This is the outer top of a round household floor-cleaning robot, 200,000 a year, which must bear 100 N pushed backward on its turret. In mm from the body's centre (x right, y ahead, heights above floor), posts carry it at (±39, 113) and (±156, −7), 59 high, and (±138, −79) and (−30, −157), 61 high; a Ø80.5 lidar turret at (0, 73.5), whose Ø84 cage slides back 0.65 onto a switch under the roof, hangs from (±49, 66) and (±30, 112), three Ø15 keys stand at radius 139, and a lid spanning x ±114, y −74.5 to 55 covers a 126 × 59.5 bin bay. In front a bumper slides back 4 on four Ø4 pegs at height 64, radius 160 about (0, 2), and then lands on this part's front edge, at radius 165 about the same point; the rear wall, at radius 175.5, serves a speaker at 191°, exhaust at 216°, dust flap at 233°, charging window at 270° and filler at 304° from +x.

One ABS moulding can hold all these openings in register. The roof is 3.4 mm thick and domed, 81 mm high in the middle. The skirt is 2.4 mm and drafted 1°.

The lid lies in a seat 2.5 mm deep, with a finger recess behind it and four cups for Ø6 magnets, so it needs no latch. The bin passes through a collared opening in that seat.

The turret hangs on four Ø4.6 spigots under Ø6 bosses. A push of 100 N puts 25 N on each, and 25 N × 7.5 mm / 21 mm³ gives about 9 MPa at the roof.

In front the wall steps in and ends in a ledge at 64 mm. Its four slots narrow to a point that centres the bumper's pegs, and widen behind it so that the bumper can skew.

The side grilles are all cut in one direction and the rear ports in another, so two slides form them. Only four of the ten speaker slots go through.

The model, in build123d:

```python
"""Top shell."""

import functools
import math
from build123d import *

WALL = 2.4  # skirt and ledge
HEAVY = 3.4  # roof
THIN = 1.8  # collars round the openings
ROOT_R = WALL / 2
DRAFT = 1.0
DEEP_DRAFT = 0.6  # pilot holes
SHUT_DRAFT = 3.0  # edges along which the halves of a mould shut on each other
PLAY = 0.2  # running fit in a moulding
SLIP = 0.1  # play of a part that is bonded in a moulding
LARGE, SMALL = 2.9, 2.2  # thread-forming screws
PILOT = {LARGE: 2.3, SMALL: 1.75}
BOSS = {LARGE: 6.0, SMALL: 4.8}
BODY_R, SKIRT_Z, SKIRT_REAR_Z = 175.5, 11, 17
SKIRT_RISE = (-45, -105)  # y between which the skirt rises over the robot's mop pads
DOME_Z, DOME_R, DOME_SAG = 81, 180, (4.4, 8.3)  # square and fourth-power fall at DOME_R
CREASE_R = 1.5
FRONT = (0, 2)  # centre of the bumper and of all that it surrounds
BROW_R, SHOULDER, SHOULDER_ANGLE = 152.3, -7, 30
LEDGE_R, LEDGE_Z = 165, 64
LID_GAP = 0.4
LID_SEAT = 2.5
SEAT_T = 2.4
LID_FRONT, LID_REAR, LID_NOTCH_R = 55, -74.5, 53
LID_SIDE = [(105.5, 55), (114, -4), (106, -64.5)]  # three points of the side arc
LID_CORNERS = (5, 22, 34)  # radii at the notch, the front and the rear
SCOOP_Z = 73.5
SCOOP = [((0, -92.5), (0, -72)), ((40, -90.3), (39, -71)), ((74.5, -83.5), (70, -68)), ((92.5, -74.5), (86, -64)), ((104, -62), (98, -56)), ((110, -47), (106, -44))]  # rim, foot
MAGNETS = [(s * x, y) for x, y in ((67, 46), (86, -26)) for s in (1, -1)]
MAGNET_D, MAGNET_H, MAGNET_Z = 6, 2, 74.5
SLOTS, SLOT_Z, SLOT_PITCH, SLOT_H = 10, 19.5, 4.2, 1.7
SPEAKER_ANGLE, SPEAKER_SLOT, OPEN_SLOTS = 190.7, 13, range(3, 7)
VENT_ANGLE, VENT_SLOT = 215.8, 38
FLAP_ANGLE, FLAP_W, FLAP_Z = 232.8, 36.5, (21.8, 57)
BAND_W, BAND_Z, BAND_LEDGE = 120, (43, 59.5), 1.3  # the infrared window round the contacts
FILL_ANGLE, FILL_Z, FILL_D = 304, 54, 9
FRONT_POSTS, REAR_POSTS = [(39, 113), (-39, 113), (156, -7), (-156, -7)], [(138, -79), (-138, -79), (-30, -157)]
POSTS = FRONT_POSTS + REAR_POSTS
POST_Z = 59
TURRET = (0, 73.5)
TURRET_OPENING = 86
CAGE_Z = 68
CAGE_EAR_T = 1.6
CAGE_SPIGOT_D = 4.6
CAGE_NOSE_Y = 29.5
CAGE_SWITCH_Z = 71.1
LIDAR_SCREWS = [(s * x, y) for x, y in ((49, 66), (30, 112)) for s in (1, -1)]
KEY_R = 139
KEY_STEP = 7.3
PANEL_W = 19
PANEL_Z = 70
KEY_ANGLES = (90 - KEY_STEP, 90, 90 + KEY_STEP)
KEY_BOARD_Z = 60
KEY_SCREWS = [(34, 133), (-34, 133)]
BOARD_T = 1.6
BUMPER_TRAVEL = 4
BUMPER_SWAY = 1.2
PEG_R = 160
PEG_D = 4
PEGS = (12, 55, 125, 168)
SWITCH = (12.8, 6.5, 5.8)
BAY, BAY_Z = (-63, 63, -58.5, 1), 64
CUT, KEEP = Mode.SUBTRACT, Mode.INTERSECT


def sin(angle):
    return math.sin(math.radians(angle))


def cos(angle):
    return math.cos(math.radians(angle))


def tan(angle):
    return math.tan(math.radians(angle))


def polar(r, angle, about=(0, 0)):
    return about[0] + r * cos(angle), about[1] + r * sin(angle)


def radial(angle, about=(0, 0)):
    """A frame whose x points outward at that angle."""
    return Location((*about, 0), (0, 0, angle))


def upright(wire):
    face = Face(wire)
    return face if face.normal_at().Z > 0 else -face


def outline(points, r=0):
    face = upright(Wire.make_polygon(points))
    return face.fillet_2d(r, face.vertices()) if r else face


def rect(x0, x1, y0, y1, r=0, grow=0):
    (x0, x1), (y0, y1) = sorted((x0, x1)), sorted((y0, y1))
    return outline([(x0 - grow, y0 - grow), (x1 + grow, y0 - grow), (x1 + grow, y1 + grow), (x0 - grow, y1 + grow)], r)


def hull(circles):
    """A band drawn tight round circles (centre, radius)."""
    runs = []
    for a, ra in circles:
        for b, rb in circles:
            if math.dist(a, b) > abs(ra - rb):
                out = math.degrees(math.atan2(b[1] - a[1], b[0] - a[0]) - math.acos((ra - rb) / math.dist(a, b)))
                if all((c[0] - a[0]) * cos(out) + (c[1] - a[1]) * sin(out) + rc < ra + 1e-6 for c, rc in circles):
                    runs.append((out % 360, a, ra, b, rb))
    runs.sort()
    edges = []
    for (out, a, ra, b, rb), (then, *_) in zip(runs, runs[1:] + runs[:1]):
        edges.append(Edge.make_line(polar(ra, out, a), polar(rb, out, b)))
        edges.append(Edge.make_three_point_arc(*(polar(rb, k, b) for k in (out, out + (then - out) % 360 / 2, then))))
    return upright(Wire(edges))


def grown(face, by):
    """An outline of lines and arcs, moved outward."""
    edges = face.outer_wire().offset_2d(by, Kind.INTERSECTION).edges() if by else face.edges()
    exact = (GeomType.LINE, GeomType.CIRCLE)
    bowed = lambda e: (e @ 0.5 - (e @ 0 + e @ 1) / 2).length > 1e-5
    return upright(Wire([e if e.geom_type in exact else Edge.make_three_point_arc(e @ 0, e @ 0.5, e @ 1) if bowed(e) else Edge.make_line(e @ 0, e @ 1) for e in edges]))


def rounded(face, corners):
    """Rounds the corner nearest to each (point, radius), and its mirror image."""
    for (x, y), r in corners:
        for side in (1, -1):
            face = face.fillet_2d(r, [face.vertices().sort_by_distance((side * x, y, 0))[0]])
    return face


def pad(face, z0, z1, draft=DRAFT):
    """The outline at z0, narrowing toward z1 by the draft; a negative draft widens it."""
    solid = Solid.extrude(Pos(0, 0, z0) * face, (0, 0, z1 - z0))
    if not draft:
        return solid
    sides = [f for f in solid.faces() if f.bounding_box().size.Z > 0.01]
    return solid.draft(sides, Plane((0, 0, z0), z_dir=(0, 0, z1 - z0)), draft)


def post(at, d, z0, z1, draft=DRAFT):
    """A round pad."""
    plane, high = Plane((*at, z0), x_dir=(1, 0, 0), z_dir=(0, 0, z1 - z0)), abs(z1 - z0)
    return Solid.make_cone(d / 2, d / 2 - high * tan(draft), high, plane) if draft else Solid.make_cylinder(d / 2, high, plane)


def hole(at, d, z0, z1):
    return post(at, d, z0, z1, 0)


def pilot(at, screw, mouth, end):
    return post(at, PILOT[screw], mouth, end, DEEP_DRAFT)


def turned(points, at=(0, 0)):
    """A section of (radius, z) revolved about an upright axis."""
    return Pos(*at) * Solid.revolve(Face(Wire.make_polygon([(r, 0, z) for r, z in points])), 360, Axis.Z)


def along_x(face, x0, x1, draft=0):
    """A pad of an outline in (y, z)."""
    return Plane.YZ.location * pad(face, x0, x1, draft)


def port(angle, wide, z0, z1, corner, way, radius=BODY_R - 0.5, about=(0, 0), draft=0):
    """A window in a round wall, as it is left by a slide that draws toward the heading way."""
    ends = [polar(radius, angle - way + s * math.degrees(math.asin(wide / 2 / radius))) for s in (1, -1)]
    return radial(way, about) * along_x(rect(ends[0][1], ends[1][1], z0, z1, corner), min(ends)[0] - 6, 1.3 * DOME_R, -draft)


def top_edges(shape):
    """The edges round the highest face."""
    return max(shape.faces(), key=lambda f: f.bounding_box().min.Z).outer_wire().edges()


def dome_z(at):
    t = math.hypot(*at) / DOME_R
    return DOME_Z - DOME_SAG[0] * t**2 - DOME_SAG[1] * t**4


@functools.cache
def dome(drop=0.0):
    """All that lies under the top, or under a face so much lower."""
    falls = [(0, 0), (0, 0), (1 / 6, 0), (1 / 2, 0), (1, 1)]
    curve = Edge.make_bezier(*[(DOME_R * k / 4, 0, DOME_Z - drop - a * DOME_SAG[0] - b * DOME_SAG[1]) for k, (a, b) in enumerate(falls)])
    rest = Wire.make_polygon([curve @ 1, (DOME_R, 0, 0), (0, 0, 0), curve @ 0], close=False)
    return Solid.revolve(Face(Wire([curve, *rest.edges()])), 360, Axis.Z).rotate(Axis.Z, 90)


def skirt_r(z):
    return BODY_R - (z - SKIRT_Z) * tan(DRAFT)


def shouldered(rear_r, front_r, shoulder):
    """A round rear and a smaller round front, joined by two slanted shoulders."""
    lean = Vector(-cos(SHOULDER_ANGLE), sin(SHOULDER_ANGLE))
    outer = Vector(math.sqrt(rear_r**2 - shoulder**2), shoulder)
    off = outer - Vector(FRONT)
    inner = outer + lean * (-off.dot(lean) - math.sqrt(off.dot(lean) ** 2 - off.length**2 + front_r**2))
    left = lambda p: (-p.X, p.Y)
    return upright(Wire([Edge.make_three_point_arc(left(outer), (0, -rear_r), outer), Edge.make_line(outer, inner),
                         Edge.make_three_point_arc(inner, polar(front_r, 90, FRONT), left(inner)), Edge.make_line(left(inner), left(outer))]))


def shell_plan():
    return rounded(shouldered(BODY_R, BROW_R, SHOULDER), [((BODY_R, SHOULDER), 6), ((BROW_R, 0), 11)])


def lid_plan():
    x = math.sqrt(LID_NOTCH_R**2 - (TURRET[1] - LID_FRONT) ** 2)
    left = [(-u, v) for u, v in LID_SIDE]
    edges = [Edge.make_three_point_arc((-x, LID_FRONT), polar(LID_NOTCH_R, 270, TURRET), (x, LID_FRONT)), Edge.make_line((x, LID_FRONT), LID_SIDE[0]), Edge.make_three_point_arc(*LID_SIDE),
             Edge.make_three_point_arc(LID_SIDE[2], (0, LID_REAR), left[2]), Edge.make_three_point_arc(*left[::-1]), Edge.make_line(left[0], (-x, LID_FRONT))]
    return rounded(upright(Wire(edges)), zip([(x, LID_FRONT), LID_SIDE[0], LID_SIDE[2]], LID_CORNERS))


def scoop(wall=0.0):
    """The finger recess behind the lid, or the wall under it."""
    rims, feet = [], []
    for rim, foot in SCOOP:
        out = Vector(rim) - Vector(foot)
        start = Vector(*foot, SCOOP_Z - wall) + out.normalized() * wall * 0.55
        feet.append(start)
        rims.append(start + Vector(out.X, out.Y, dome_z(rim) - SCOOP_Z) * (DOME_Z - SCOOP_Z) / (dome_z(rim) - SCOOP_Z))
    wires = []
    for half, ahead in ((feet, (100 + wall, -41 + wall)), (rims, (104 + wall, -37 + wall))):
        curve = Edge.make_spline([Vector(-p.X, p.Y, p.Z) for p in half[:0:-1]] + half, parameters=[-5.6, -4.9, -4.1, -3.2, -1.7, 0, 1.7, 3.2, 4.1, 4.9, 5.6])
        z = half[0].Z
        wires.append(Wire([curve, *Wire.make_polygon([curve @ 1, (*ahead, z), (-ahead[0], ahead[1], z), curve @ 0], close=False).edges()]))
    return Solid.make_loft(wires, ruled=True)


def panel_plan(grow=0.0):
    r, (a, b) = PANEL_W / 2 + grow, (KEY_ANGLES[0], KEY_ANGLES[-1])
    arcs = [Edge.make_three_point_arc(*(polar(KEY_R + k, t) for t in KEY_ANGLES)) for k in (r, -r)]
    ends = [Edge.make_three_point_arc(polar(KEY_R + r, t), polar(r, t + turn, polar(KEY_R, t)), polar(KEY_R - r, t)) for t, turn in ((a, -90), (b, 90))]
    return upright(Wire([arcs[0], ends[1], arcs[1], ends[0]]))


def under_skirt():
    return along_x(outline([(250, -60), (250, SKIRT_Z), (SKIRT_RISE[0], SKIRT_Z), (SKIRT_RISE[1], SKIRT_REAR_Z), (-250, SKIRT_REAR_Z), (-250, -60)]), -250, 250)


def under_ledge(top=LEDGE_Z):
    return post(FRONT, 2 * (LEDGE_R + 0.3 + (LEDGE_Z - 5) * tan(SHUT_DRAFT)), 5, top, SHUT_DRAFT)


def peg_slot(angle):
    """Its point centres the bumper; behind that it is wide enough for the bumper to skew, and too long to take a knock."""
    x, y = polar(PEG_R, angle, FRONT)
    centres = [(x, y - PLAY + 0.02), *((x + s * BUMPER_SWAY, y - back) for s in (1, -1) for back in (BUMPER_SWAY + PLAY, BUMPER_TRAVEL + PLAY))]
    return hull([(at, PEG_D / 2 + PLAY) for at in centres])


def side_ports():
    """Speaker grille and exhaust vents."""
    slots = []
    for k, z in enumerate(SLOT_Z + k * SLOT_PITCH for k in range(SLOTS)):
        for angle, wide, deep in ((SPEAKER_ANGLE, SPEAKER_SLOT, 4 if k in OPEN_SLOTS else 0.7), (VENT_ANGLE, VENT_SLOT, 4)):
            slots.append(port(angle, wide, z - SLOT_H / 2, z + SLOT_H / 2, 0.7, 180).cut(hole((0, 0), 2 * (skirt_r(z) - deep), 0, DOME_Z)))
    return slots


def flap_window(grow=0.0):
    """Its ends flare, so that a slide can leave it toward the rear."""
    half, face, flare = FLAP_W / 2 + grow, math.sqrt(skirt_r(sum(FLAP_Z) / 2) ** 2 - FLAP_W**2 / 4), tan(270 - FLAP_ANGLE + 2)
    window = pad(outline([(face + d, s * (half + d * flare)) for s, d in ((1, -5), (1, 16), (-1, 16), (-1, -5))]), FLAP_Z[0] - grow, FLAP_Z[1] + grow, 0)
    return window.fillet(2 + grow, [e for e in window.edges() if e.bounding_box().size.X > 1])


def band_layers(less=0.0):
    """The rear window's flange, which lies on a ledge in the shell's wall, and its body."""
    layer = lambda inset: port(270, BAND_W - 2 * inset, BAND_Z[0] + inset, BAND_Z[1] - inset, 3.5 - inset, 270)
    return [layer(less).cut(post((0, 0), 2 * BODY_R - WALL, SKIRT_Z, DOME_Z)), layer(less + BAND_LEDGE)]


def rear_ports():
    """Dust outlet, fill port and rear window."""
    return [port(FILL_ANGLE, FILL_D + 3, FILL_Z - FILL_D / 2, FILL_Z + FILL_D / 2, FILL_D / 2 - 0.3, 270), *band_layers(), radial(FLAP_ANGLE) * flap_window()]


def switch_pins():
    """Where the turret's switch has its two holes."""
    return [plan_of(CAGE_SWITCH, (x, SWITCH[1] - 1)) for x in (-3.25, 3.25)]


def plan_of(place, at):
    point = (place * Pos(*at)).position
    return point.X, point.Y


CAGE_SWITCH = Location((4, CAGE_NOSE_Y - 1, CAGE_SWITCH_Z), (0, 0, 180))

with BuildPart() as room:
    add(pad(grown(shell_plan(), -WALL), SKIRT_Z - 0.01, DOME_Z + 1))
    add(dome(HEAVY), mode=KEEP)
    fillet(top_edges(room.part), ROOT_R)
    add(pad(grown(lid_plan(), LID_GAP + WALL), DOME_Z + 2, LEDGE_Z).cut(dome(LID_SEAT + SEAT_T)), mode=CUT)
    add(scoop(WALL), mode=CUT)
with BuildPart() as shell:
    add(pad(shell_plan(), SKIRT_Z, DOME_Z + 1))
    add(dome(), mode=KEEP)
    fillet(top_edges(shell.part), CREASE_R)
    add(post(FRONT, 2 * LEDGE_R, LEDGE_Z, LEDGE_Z + WALL))
    add(room.part, mode=CUT)
    add([under_ledge(), under_skirt()], mode=CUT)
    # seat of the lid and finger recess
    add(pad(grown(lid_plan(), LID_GAP), DOME_Z + 1, SCOOP_Z).cut(dome(LID_SEAT)), mode=CUT)
    add(scoop(), mode=CUT)
    # collars round the openings, bosses and magnet cups
    under = [pad(rect(*BAY, 5, 1 + THIN), DOME_Z, BAY_Z + 5), *(post(at, MAGNET_D + 7, DOME_Z, MAGNET_Z - MAGNET_H - 1.2) for at in MAGNETS)]
    add([shape.intersect(dome(LID_SEAT + 1)).solids()[0].cut(scoop(WALL / 2)) for shape in under])
    under = [post(TURRET, TURRET_OPENING + 2 * THIN, DOME_Z, CAGE_Z + 5), pad(panel_plan(THIN), PANEL_Z, DOME_Z, -DRAFT)]
    bosses = [(at, POST_Z + 2 * (at in REAR_POSTS), LARGE) for at in POSTS] + [(at, CAGE_Z + CAGE_EAR_T + PLAY, LARGE) for at in LIDAR_SCREWS] + [(at, KEY_BOARD_Z + BOARD_T, SMALL) for at in KEY_SCREWS]
    under += [post(at, BOSS[d], z, DOME_Z, -DRAFT) for at, z, d in bosses]
    add([shape.intersect(dome(1)).solids()[0] for shape in under])
    add([hole(at, CAGE_SPIGOT_D, CAGE_Z, CAGE_Z + 2) for at in LIDAR_SCREWS])  # the cage slides on these; the lidar is screwed to their ends
    seat = CAGE_SWITCH_Z + SWITCH[2] / 2
    add([pad(hull([(at, 2.2) for at in switch_pins()]), seat, DOME_Z - LID_SEAT - 0.5, -DRAFT), *(hole(at, 2 - SLIP, seat, seat - 3) for at in switch_pins())])
    add([pad(rect(*BAY, 3, 1), BAY_Z + 4, DOME_Z + 1, -DRAFT), post(TURRET, TURRET_OPENING - 0.3, CAGE_Z + 4, DOME_Z + 1, -DRAFT), pad(panel_plan(0.2), PANEL_Z - 0.5, DOME_Z, -DRAFT)], mode=CUT)
    add([pilot(at, d, CAGE_Z if at in LIDAR_SCREWS else z, dome_z(at) - 1.7) for at, z, d in bosses], mode=CUT)
    add([turned([(0, MAGNET_Z - MAGNET_H), (MAGNET_D / 2 + 0.05, MAGNET_Z - MAGNET_H), (MAGNET_D / 2 + 0.05, MAGNET_Z), (MAGNET_D / 2 + 1.7, MAGNET_Z), (MAGNET_D / 2 + 1.9, DOME_Z), (0, DOME_Z)], at) for at in MAGNETS], mode=CUT)
    add([pad(peg_slot(a), LEDGE_Z - 1, LEDGE_Z + WALL + 1, 0) for a in PEGS], mode=CUT)
    add(side_ports() + rear_ports(), mode=CUT)

result = shell.part
```
